The bottom of a pellet grill's hopper closes a bay that holds a fan and mains wiring. The pellets rest on a funnel above, not on this part.

Datum: middle of the hopper's left outer face, x to the right, y to the rear.

- The 2 mm walls enclose 252 × 252 mm, with 2 mm corner radii.
- A pellet chute, 76 × 36 mm inside, is welded on top at x 88, y 104. It empties through this part.
- The chute's gate hangs below on an M10 bolt at x 88, y 60.
- The fan draws its air through this part. Its own passage is 7,170 mm². Fingers and 6 mm pellets must not pass.
- The mains cord enters at x 175, y 0 through a snap-in strain relief for a 14 × 12.6 mm hole in 2 mm sheet.
- An M4 earth screw stands at x 200, y -70.
- Rain splashes from below. 300 a year.

The strain relief snaps into 2 mm sheet and the walls are 2 mm too, so the floor is 2 mm mild steel, laser-cut flat, welded in and painted. It is 251.4 mm square with 2 mm corners, which leaves 0.3 mm a side for the weld to close. At the full 252 mm it would have no gap to the walls, and a fold or a cut slightly off size would keep it from going in.

Air comes in from below, where rain doesn't fall. Fourteen slots of 120 × 5 mm give 8,320 mm², more than the fan's own passage, and are too narrow for a pellet or a finger. They are 11 mm apart, which leaves 6 mm bars.

The dump opening is the chute's full 76 × 36 mm, so there is no ledge on which pellets could bridge.

The gate's bolt has a 10.3 mm hole and the earth screw a 4.5 mm one. The cord's hole has two flats, so the strain relief can't turn.

The part in OpenSCAD (millimetres):

```openscad
// Hopper floor.

$fn = 96;

THIN = 2;
SEAM = 0.3;  // gap at a welded edge
CLEAR_4 = 4.5;
PLAY = 0.3;
HOPPER_W = 256;
HOPPER_IN = HOPPER_W / 2 - THIN;
DUMP_AT = [88, 104];
CHUTE = [80, 40];
GATE_ARM = 44;
CORD_AT = [175, 0];
EARTH_AT = [200, -70];

DUMP = [CHUTE[0] - 2 * THIN, CHUTE[1] - 2 * THIN];
GATE_AT = [DUMP_AT[0], DUMP_AT[1] - GATE_ARM];

module rounded_rect(size, r) {
    offset(r = r)
        square([size[0] - 2 * r, size[1] - 2 * r], center = true);
}

module slot(length, d) {
    hull()
        for (side = [-1, 1])
            translate([side * (length - d) / 2, 0])
                circle(d = d);
}

module floor_sheet() {
    side = 2 * (HOPPER_IN - SEAM);
    translate([HOPPER_W / 2, 0])
        rounded_rect([side, side], THIN);
}

// strain relief bush 14 x 12.6
module cord() {
    translate(CORD_AT)
        intersection() {
            circle(d = 14);
            square([15, 12.6], center = true);
        }
}

module earth() {
    translate(EARTH_AT)
        circle(d = CLEAR_4);
}

// the fan's inlet, out of the rain
module inlet() {
    rows = 14;
    pitch = 11;
    translate([90, -38])
        for (i = [0 : rows - 1])
            translate([0, (i - (rows - 1) / 2) * pitch])
                slot(120, 5);
}

// pellet dump, as wide as the chute so that pellets don't bridge
module dump() {
    translate(DUMP_AT)
        rounded_rect(DUMP, THIN);
}

module gate() {
    translate(GATE_AT)
        circle(d = 10 + PLAY);
}

linear_extrude(THIN)
    difference() {
        floor_sheet();
        cord();
        earth();
        inlet();
        dump();
        gate();
    }
```
